Two antennas on a gondola's roof each stand inside an upright plastic tube. This part closes the tube's lower end and joins tube, antenna and support plate. Heights are from the plate's top, positions from the tube's axis.

- Tube: 135 mm outside, 129 mm bore, up to 388 mm long. With its cap it weighs about 1 kg.
- Antenna foot: 105 mm across, flat, with two M5 threads 90 mm apart, 8 mm deep. One is 45 mm in front of the axis, the other 45 mm behind it.
- Support plate: 8 mm thick, with clearance holes in line with those threads. M5 x 30 screws come up from below and need at least 6 mm of thread.
- A 6 mm cable leaves downward at 25 mm left and 25 mm in front of the axis, through a 12 mm hole in the plate.
- Shock of 10 g; rain; -55 C.
- Make 8 a year.

The screws limit the height. Of their 30 mm, 8 pass the plate, and a 15 mm base leaves 7 in the antenna's foot. Those 15 mm split into a 5 mm rim, on which the tube stands, and a 10 mm spigot inside it.

The spigot is 128.7 mm across, 0.3 under the bore, which leaves room for adhesive. At 10 g the tube and cap pull with about 100 N on some 3,600 mm2 of bond, under 0.03 MPa. The spigot's top edge is chamfered by 1 mm to lead the tube on.

It is turned from 6061 bar, since rim and spigot must be concentric. Two 5.5 mm screw holes and the 12 mm cable hole are drilled in a jig. The screws clamp antenna, base and plate in one stack. Paint keeps the weather off.

CAD program (CadQuery, mm):

```python
"""Sleeve base."""

import cadquery as cq

CLEAR = {2.5: 2.9, 3: 3.4, 4: 4.5, 5: 5.5, 6: 6.6, 8: 9, 10: 11}
LEAD_IN = 0.5
SLEEVE_D, SLEEVE_T, PLUG_RIM, PLUG_DEEP, GLUE = 135, 3, 5, 10, 0.3
AERIAL_SCREWS, AERIAL_WAY, AERIAL_WAY_AT = 90, 12, (-25, -25)


def pair(along, at=(0, 0)):
    return [(at[0], at[1] + j * along / 2) for j in (-1, 1)]


def plug_outline(d, bore, rim, deep, edge, play=GLUE):
    """A rim that lies on a tube's end, and a spigot that enters it."""
    r, spigot = d / 2, (bore - play) / 2
    return [(0, 0), (r - edge, 0), (r, edge), (r, rim), (spigot, rim), (spigot, rim + deep - 1), (spigot - 1, rim + deep), (0, rim + deep)]


SLEEVE_BASE = plug_outline(SLEEVE_D, SLEEVE_D - 2 * SLEEVE_T, PLUG_RIM, PLUG_DEEP, LEAD_IN)


def make_sleeve_base():
    holes = (
        cq.Workplane("XY")
        .pushPoints(pair(AERIAL_SCREWS))
        .circle(CLEAR[5] / 2)
        .extrude(PLUG_RIM + PLUG_DEEP)
        .pushPoints([AERIAL_WAY_AT])
        .circle(AERIAL_WAY / 2)
        .extrude(PLUG_RIM + PLUG_DEEP)
    )
    return (
        cq.Workplane("XZ")
        .polyline(SLEEVE_BASE)
        .close()
        .revolve(360, (0, 0, 0), (0, 1, 0))
        .cut(holes)
    )


result = make_sleeve_base()
```
